This upper half closes a drone's slide-in battery, holds its connector and must make upside-down insertion impossible; 200,000 are needed a year for dry use. The origin is the middle of the front edge at the seam. Below the seam is a tray 22.8 mm wide, 63.4 mm long and 8.7 mm deep with 1 mm walls, whose cell rises to z 2.3; the two halves are welded together by ultrasound. A socket strip 15.24 mm wide, 8.5 mm long and 2.54 mm high sits on the seam with its face at y = 0, is glued into this half and is pushed back by six pins. The tunnel's floor is at z −8.7 and the bar over its mouth at z 4.2, with a notch in that bar 2.3 mm wide at x = 4.5, reaching z 5.9.

The bar leaves 4.2 mm above the seam, so the lid is 4 mm high. Its 1 mm ABS wall leaves 0.7 mm over the cell.

A rib 1.1 mm wide and 1.4 mm high runs along the top at x = 4.5 and passes through the notch. Upside down, the rib does not meet the notch, and the pack is 8.7 + 4 + 1.4 = 14.1 mm high against a mouth of 12.9 mm. It cannot enter.

The front has an opening for the socket strip. Two pads hold the strip down, ribs beside it keep it central, and ribs behind it take the push of the pins. Short tongues at the front and at the tail's corners reach 1.2 mm into the tray and keep the lid from moving sideways, forward or back while the two halves are joined. All of these face down, so the lid moulds in a two-part tool, with draft on its walls.

A flat lower edge would give the ultrasound nothing to melt first, so the edge carries a pointed ridge, 0.3 mm high and 0.6 mm wide, which stops on either side of the socket's opening. Spread over the 1 mm wall, it leaves a film of at most 0.1 mm, and the 0.2 mm between lid and bar has room for that.

The front tongues run on to y = −1.4, because the tray's inner corners stop them only at y = −1.3: if they ended at y = −2.3, level with the ribs beside the socket, the lid could slip 1 mm forward and carry the ridge off the tray's wall. The blocks they stand on run into the front wall, since a gap of 0.4 mm there would need a thin blade of steel in the tool.

The part in CadQuery (millimetres):

```python
"""Battery lid."""

import cadquery as cq

wall = 1.1
plate = 1.0
draft, rib_draft = 1.0, 0.5  # degrees
pack_w = 11.4
lid_h = 4
pack = [(pack_w - 1, 0), (pack_w, -1), (pack_w, -58.4), (8.6, -60.7), (8.6, -62.9), (5, -63.4)]
key_x, key_h = 4.5, 1.4  # a rib on the lid passes a notch in the lintel: upside down, the pack is too tall for the mouth
poles, pole_pitch, header_body = 6, 2.54, 8.5  # 2.54 mm header, three pins for each pole
ridge_w, ridge_tip, ridge_h = 0.6, 0.06, 0.3  # the ultrasonic weld melts it


def whole(half):
    """A closed outline from its right half, which runs from front to back."""
    return [*half[::-1], *[(-x, y) for x, y in half if x]]


def inset(points, by):
    """An anticlockwise outline moved inward."""
    moved = []
    for a, b, c in zip([points[-1], *points], points, [*points[1:], points[0]]):
        p = (cq.Vector(*b) - cq.Vector(*a)).normalized()
        q = (cq.Vector(*c) - cq.Vector(*b)).normalized()
        step = cq.Vector(-p.y - q.y, p.x + q.x) * (by / (1 + p.dot(q)))
        moved.append((b[0] + step.x, b[1] + step.y))
    return moved


def oblong(x, y, w, l):
    return cq.Sketch().push([(x, y)]).rect(w, l)


def drafted(sketch, start, end, taper=draft):
    """The sketch drawn from one height to another, up or down; it narrows on its way."""
    solid = cq.Workplane("XY").placeSketch(sketch).extrude(abs(end - start), taper=taper)
    if end < start:
        solid = solid.mirror("XY")
    return solid.translate((0, 0, start))


header_w = poles * pole_pitch


def pack_plan(less=0):
    points = inset(whole(pack), less)
    return cq.Sketch().polygon([*points, points[0]])


def ridge_side(side):
    """The space within one flank of the ridge: -1 is the outer flank, 1 the inner."""
    wires = []
    for w, z in ((ridge_tip, -ridge_h), (ridge_w, 0)):
        points = inset(whole(pack), (plate + side * w) / 2)
        wires.append(cq.Wire.makePolygon([cq.Vector(x, y, z) for x, y in points], close=True))
    return cq.Workplane(obj=cq.Solid.makeLoft(wires, True))


top, inside, tail = lid_h - plate, pack_w - plate, pack[-2]

part = drafted(pack_plan(), 0, lid_h)
part = part.faces(">Z").edges().filter(lambda e: e.Center().y > pack[2][1]).chamfer(0.5)

# Pointed ridge along the middle of the lower edge, broken at the socket's opening
part = part.union(ridge_side(-1)).cut(ridge_side(1))
part = part.cut(drafted(oblong(0, 0, header_w + 1, 3), -ridge_h, 0))

# Hollow, opening for the socket, and key
part = part.cut(drafted(pack_plan(plate), 0, top))
part = part.cut(drafted(oblong(0, 0, header_w + 0.2, 3), 0, pole_pitch + 0.05))
part = part.union(drafted(oblong(key_x, (pack[2][1] - 0.6) / 2, wall, -pack[2][1] - 0.6), lid_h, lid_h + key_h))

# Cradle for the socket: pads over it, ribs beside and behind it. Tongues there and at the tail locate the lid in the tray
for side in (1, -1):
    part = part.union(drafted(oblong(side * 5, -header_body / 2 - 0.25, wall, header_body - 0.5), top, pole_pitch))
    for x, y in ((header_w / 2 + 0.05, -2.7), (header_w / 2 - 0.6, -header_body - 0.6)):
        part = part.union(drafted(oblong(side * (x + inside + 0.3) / 2, y, inside + 0.3 - x, wall), top, 0, rib_draft))
    part = part.union(drafted(oblong(side * (inside - 0.3), -4.7, 1.6, 7.8), top, 0, rib_draft))  # into the front wall
    part = part.union(drafted(oblong(side * (inside - 0.6), -5.45, plate, 8.1), 0, -1.2, 3))  # up to the tray's inner corner
    corner = [(side * tail[0], tail[1])]
    part = part.union(drafted(pack_plan(plate / 2).push(corner).rect(4.4, 4.4, mode="i"), top, 0, rib_draft))
    part = part.union(drafted(pack_plan(plate + 0.05).push(corner).rect(4.4, 4.4, mode="i"), 0, -1.2, draft))

result = part
```
